An acid bath's circulation needs four short pipe ends, and I want one part for all of them. Acid: dilute hydrofluoric, up to 60 °C and 1.2 bar. All neighbours are PVDF or PFA, made for 20 mm tube.

The places:
1. through the bath's floor, 15 thick, flush with its upper face, down into a union 12 deep;
2. the same through the overflow chamber's floor, 10 thick;
3. from a tee's fusion socket, 14 deep, up into a union 12 deep;
4. from the heater's drain port, joined end to end, into a tee's fusion socket 14 deep.

Between neighbours leave at least 25 mm free for the welding tip and the union's nut, but keep the part short, since its length lowers the pipes under the bath. 48 a year.

It is welded to PVDF and carries hot acid, so it is PVDF process pipe, 20 × 2, which fits every socket as bought. At 1.2 bar the wall sees 0.12 × 18 / (2 × 2) = 0.5 MPa, next to nothing.

Only the length is open. The bath's floor is the tightest place: 15 in the floor + 25 free + 12 in the union = 52. I take 54, which leaves 27 there, 32 under the chamber, 28 at the tee and 40 at the heater.

Cutting each to its own minimum would save 2 to 15 mm a piece, but would give lengths that look alike and get mixed up at the welding bench.

Square saw cuts are all it needs: one end is welded or fused, the other is fused or held by a clamp ring on the plain outside.

The part in CadQuery (millimetres):

```python
"""Loop stub."""

import cadquery as cq

PIPE_D = 20
PIPE_WALL = 2
PIPE_BORE = PIPE_D - 2 * PIPE_WALL
LOOP_STUB = 54

result = (
    cq.Workplane("XY")
    .circle(PIPE_D / 2)
    .circle(PIPE_BORE / 2)
    .extrude(LOOP_STUB)
)
```
